A clamp lever locks the hub of a heater head on its axle. Between the lever's spring and the hub's friction washer goes a part that passes on the force but must not turn with the hub, since that would unscrew the lever. The axle is 19.95 mm across with two flats, 16 mm apart. Measured outward from the washer's face, the flats end at 4.5 mm, where the axle steps down to an M12 thread. The fibre washer is 44 mm across, and the hub supports it only outside 31 mm. The disc spring on the other side is 25 mm across with a 12.2 mm bore, and presses with up to 3.8 kN. The workshop is dusty. 2,000 are required each year.

The spring presses near the middle and the hub pushes back near the rim, so the part is a stiff disc. I cut it by laser from 6 mm S235 plate, then tumble and zinc plate it.

It is 44 mm across, to cover the whole washer. The hole copies the axle's shape, 20.4 mm round and 16.3 mm across the flats, so the plate slides freely but can't turn.

The thickness has two reasons. The flats end 4.5 mm from the washer, so the plate stands 1.5 mm beyond the axle's step and the spring always bears on the plate. It also has to resist dishing. The 3.8 kN acts over about 7.5 mm of radius, which gives 3,800 x 7.5 / 2π = 4.5 Nm in the ring. At its narrowest, 11.8 x 6 mm, that is about 65 MPa.

CAD program (FreeCAD, mm):

```python
"""Pressure plate."""

import FreeCAD as App
import Part
from FreeCAD import Vector

AXLE_D = 20
COLLAR_D = 44
ROLL_FLATS = 16
PRESSURE_T = 6


def make_pressure_plate():
    """Keyed on the axle's flats, so that the hub can't undo the clamp lever."""
    flats = ROLL_FLATS + 0.3
    bore = Part.makeCylinder(AXLE_D / 2 + 0.2, PRESSURE_T).common(
        Part.makeBox(
            COLLAR_D, flats, PRESSURE_T, Vector(-COLLAR_D / 2, -flats / 2, 0)
        )
    )
    return Part.makeCylinder(COLLAR_D / 2, PRESSURE_T).cut(bore)


result = make_pressure_plate()
Part.show(result)
```
